Staff trip over dark equipment, so the black drum of our hospital cart gets a pale marking all the way round, at least 200 mm tall. The drum is 325 mm across, powder-coated aluminium with its seam dressed flush. Heights are from the floor: openings in the drum end at 229 mm, and a rim overhangs it by 3 mm from 556 mm up. At one side a coupling block, 174 mm wide, sits against the drum from 460 to 503 mm, and the marking has to pass round it. The surface is wiped with disinfectant every day and bumped by beds, and must not have edges that catch a cloth. 200 a year.

Two colours on the drum itself would mean masking every one, and a bed's scrape would then need the whole drum recoated. I make the marking a separate wrap: 0.5 mm 5052 sheet, laser-cut flat, deburred, rolled, painted pale grey and bonded on.

With 0.05 mm of glue it stands only 0.55 mm proud, but a square edge of even that height can catch a cloth. It is 239 mm tall and starts at 251 mm, above the drum's openings. Its top, at 490 mm, stays well below the rim.

That top edge overlaps the coupling block's height, so it has an open notch there, 31 mm deep and with 1.2 mm of clearance at each side and below. The ends meet opposite one another with a gap of about 1.1 mm, which takes up the drum's tolerance on its girth.

Left bare, the band misses the need for edges that don't catch a cloth: they are square and 0.55 mm proud all round, and the gap is an open slot. So once the band is bonded on and the coupling block is in place, pale grey neutral-cure silicone fills the gap flush, and likewise the 1.2 mm round the block, and is smoothed along every other edge to a slope about 3 mm wide. That rises 0.55 mm in 3 mm, about 10 degrees, and leaves no step for a cloth to catch. The silicone holds on the drum and the band; it hardly sticks to the block's acetal, so the block can still come off.

CAD program (FreeCAD, mm):

```python
"""Band. Thin wrap bonded round the drum; its ends meet 135 degrees round from the middle of the coupling block.

z = 0 is the band's lower edge, 251 above the floor.
"""

import math
import FreeCAD as App
import Part
from FreeCAD import Vector

DOCK_ANGLE = 225
INLET_ANGLE = 90
DRUM_R = 162.5
DRUM_T = 2
WINDOW_PLAY = 1.2
DRUM_BORE = DRUM_R - DRUM_T
BAND_T, BAND_Z, BAND_H, BAND_GLUE, BAND_GAP = 0.5, 251, 239, 0.05, 0.2
DOCK_Z = 460
DOCK_H = 40
DOCK_W = 174


def sector(inner, outer, start, end, z=0):
    """Part of a ring, between two angles."""
    def point(radius, angle):
        a = math.radians(angle)
        return Vector(radius * math.cos(a), radius * math.sin(a), z)

    middle = (start + end) / 2
    far = Part.Arc(point(outer, start), point(outer, middle), point(outer, end)).toShape()
    near = Part.Arc(point(inner, start), point(inner, middle), point(inner, end)).toShape()
    first = Part.makeLine(point(inner, start), point(outer, start))
    last = Part.makeLine(point(outer, end), point(inner, end))
    return Part.Face(Part.Wire([first, far, last, near]))


def half_angle(width, radius=DRUM_BORE):
    return math.degrees(math.asin((width / 2 + WINDOW_PLAY) / radius))


inner = DRUM_R + BAND_GLUE
notch = half_angle(DOCK_W, DRUM_R)
# Deburred before painting; on the drum, silicone fills the gap and the notch's clearance flush, and slopes off the other edges
band = sector(inner, inner + BAND_T, INLET_ANGLE + BAND_GAP, INLET_ANGLE + 360 - BAND_GAP).extrude(Vector(0, 0, BAND_H))
window = sector(DRUM_BORE, DRUM_R + 2, DOCK_ANGLE - notch, DOCK_ANGLE + notch, DOCK_Z - WINDOW_PLAY - BAND_Z)
band = band.cut(window.extrude(Vector(0, 0, DOCK_H)))

result = band.removeSplitter()
Part.show(result)
```
